A robot's bending wrist is located by a reducer on one side; on the other, this part carries it from the fork and also holds the shaft that drives the tool, 400 a year. Take the fork's seating face as zero and outward as positive: the fork has an 82 mm recess from 2 down to 0, a 54 mm bore down to −7 and four M4 threads on a 68 mm circle; the wrist's 45 × 58 × 7 bearing lies from −16 to −9 and brings up to 1.5 kN; the shaft's 15 × 28 × 7 bearing lies from −1 to 6, with a 17 × 25 × 3 seal on its wrist side to hold the grease. A 40 mm gear on the shaft reaches out to −13.4, its 22 mm hub to −6, and a 73 mm pulley rim turns from 10 outward.

Two bearings, a seal and a gear share one axis, nested inside each other, so the part is turned in steps. The gear needs a 41 mm bore inside a 45 mm journal. That leaves a 2 mm wall, and the wrist bearing's ring has to slide on it. I choose 42CrMo4, which wears less under a sliding ring than aluminium and expands with it.

The journal is 44.98 mm. Its shoulder stands 0.5 mm beyond the bearing, so the wrist floats here and the reducer alone locates it. A 53.96 mm spigot centres the part in the fork.

Behind the gear the bore steps down to 25 mm for the seal. A thin 22 mm land parts it from the 28 mm bearing bore, which a circlip closes. The flange is 5 mm thick: with 4 mm screw heads it ends at 9 mm, 1 mm short of the pulley.

The part in CadQuery (millimetres):

```python
"""Bearing carrier. Z points outward along the wrist's bending axis, and the fork's seating face lies at z = 84."""

import cadquery as cq

LEAD_IN = 0.5
PILOT_PLAY = 0.04
SLIDING_FIT = -0.01
CLEARANCE = {3: 3.4, 4: 4.5, 5: 5.5, 6: 6.6, 8: 9, 10: 11, 12: 13.5, 16: 18}

FORK_HALF = 92
FAR_PRONG_INNER = 77
CARRIER_SEAT = 84
BOSS_FACE = 75
EAR_BEARING = (45, 58, 7)
INPUT_BEARING = (15, 28, 7)
INPUT_SEAL_SEAT = 81.5
INPUT_BEARING_Y = 83
INPUT_SEAL = (17, 25, 3)

EAR_FLOAT, CIRCLIP_Y = BOSS_FACE + 0.5, INPUT_BEARING_Y + INPUT_BEARING[2]  # the ear bearing floats on the carrier, since the bend reducer locates the wrist
CIRCLIP_GROOVE = (29.4, CIRCLIP_Y, CIRCLIP_Y + 1.3)  # DIN 472, bore 28

BOTTOM, TOP = BOSS_FACE - EAR_BEARING[2], FORK_HALF + 1
FLANGE_TOP = CARRIER_SEAT + 5
ear_r = EAR_BEARING[0] / 2 + SLIDING_FIT
pilot_r = (54 - PILOT_PLAY) / 2
seal_r = INPUT_SEAL[1] / 2
bearing_r = INPUT_BEARING[1] / 2

# (radius, z), every proud corner chamfered
outside = [
    (ear_r - LEAD_IN, BOTTOM), (ear_r, BOTTOM + LEAD_IN), (ear_r, EAR_FLOAT),
    (24 - LEAD_IN, EAR_FLOAT), (24, EAR_FLOAT + LEAD_IN), (24, FAR_PRONG_INNER),
    (pilot_r - LEAD_IN, FAR_PRONG_INNER), (pilot_r, FAR_PRONG_INNER + LEAD_IN), (pilot_r, CARRIER_SEAT),
    (40 - LEAD_IN, CARRIER_SEAT), (40, CARRIER_SEAT + LEAD_IN),
    (40, FLANGE_TOP - LEAD_IN), (40 - LEAD_IN, FLANGE_TOP),
    (20, FLANGE_TOP), (20, TOP - LEAD_IN), (20 - LEAD_IN, TOP),
]
inside = [
    (20.5 + LEAD_IN, BOTTOM), (20.5, BOTTOM + LEAD_IN), (20.5, 71.5),
    (seal_r + LEAD_IN, 71.5), (seal_r, 71.5 + LEAD_IN), (seal_r, INPUT_SEAL_SEAT),
    (11 + LEAD_IN, INPUT_SEAL_SEAT), (11, INPUT_SEAL_SEAT + LEAD_IN),
    (11, INPUT_BEARING_Y - LEAD_IN), (11 + LEAD_IN, INPUT_BEARING_Y),
    (bearing_r, INPUT_BEARING_Y), (bearing_r, TOP - LEAD_IN), (bearing_r + LEAD_IN, TOP),
]

piece = cq.Workplane("XZ").polyline(outside + inside[::-1]).close().revolve(360, (0, 0), (0, 1))

groove_d, groove_start, groove_end = CIRCLIP_GROOVE
groove = cq.Workplane("XY", origin=(0, 0, groove_start)).circle(groove_d / 2).extrude(groove_end - groove_start)

screws = (
    cq.Workplane("XY", origin=(0, 0, CARRIER_SEAT - 0.5))
    .polarArray(68 / 2, 45, 360, 4)
    .circle(CLEARANCE[4] / 2)
    .extrude(FLANGE_TOP - CARRIER_SEAT + 0.5)
)

result = piece.cut(groove).cut(screws)
```
